Inside the hollow pivot of a robot's wrist, a shaft turns in two taper roller bearings, and the outer one needs a cover that holds it in. Its outer ring is 55 mm across and lies level with a 1 mm shim; the shim rests on a floor with six M6 threads, 11 deep, on a 72 circle. The recess round it is 90 across. A gear hub of 46 turns through the middle, and the gear's rim begins 18 above the ring. Gear thrust and the bearings' own reaction push the ring outward with up to about 5 kN. Grease must pass freely; 30 a year are wanted.

A flat ring does this, laser-cut from 5 mm S235. It needs no turned step, because the shim already sets the height at which it meets the bearing.

The bore is 49. That leaves 1.5 round the turning hub and still covers the outer ring by 3 mm all round. The outside is 88, which drops into the 90 recess. Six 6.6 holes match the threads.

The thrust acts near a diameter of 52, so it bends the plate over 10 mm up to the screws. Round the 72 circle, less the holes, 187 mm of plate remain: 5,000 x 10 / (187 x 5² / 6) = 64 MPa, well below the yield of 235. Each M6 screw takes 0.8 kN of the thrust itself. As the plate also levers on its rim, 8 mm outside the screws, that can grow to 5 / 6 x (10 + 8) / 8 = 1.9 kN, still far below the 9 kN or so to which an M6 of class 8.8 is tightened. Their heads end 11 above the ring, so the gear's rim clears them by 7.

The part in CadQuery (millimetres):

```python
"""Retainer."""

import cadquery as cq

CLEAR = {3: 3.4, 4: 4.5, 5: 5.5, 6: 6.6, 8: 9, 10: 11, 12: 13.5, 16: 17.5, 20: 22}

HUB_D = 46
RETAINER_D = 88
RETAINER_T = 5

# closes the trunnion's pair of taper roller bearings
retainer = (
    cq.Workplane("XY")
    .circle(RETAINER_D / 2)
    .circle((HUB_D + 3) / 2)
    .polarArray(72 / 2, 0, 360, 6)
    .circle(CLEAR[6] / 2)
    .extrude(RETAINER_T)
)

result = retainer
```
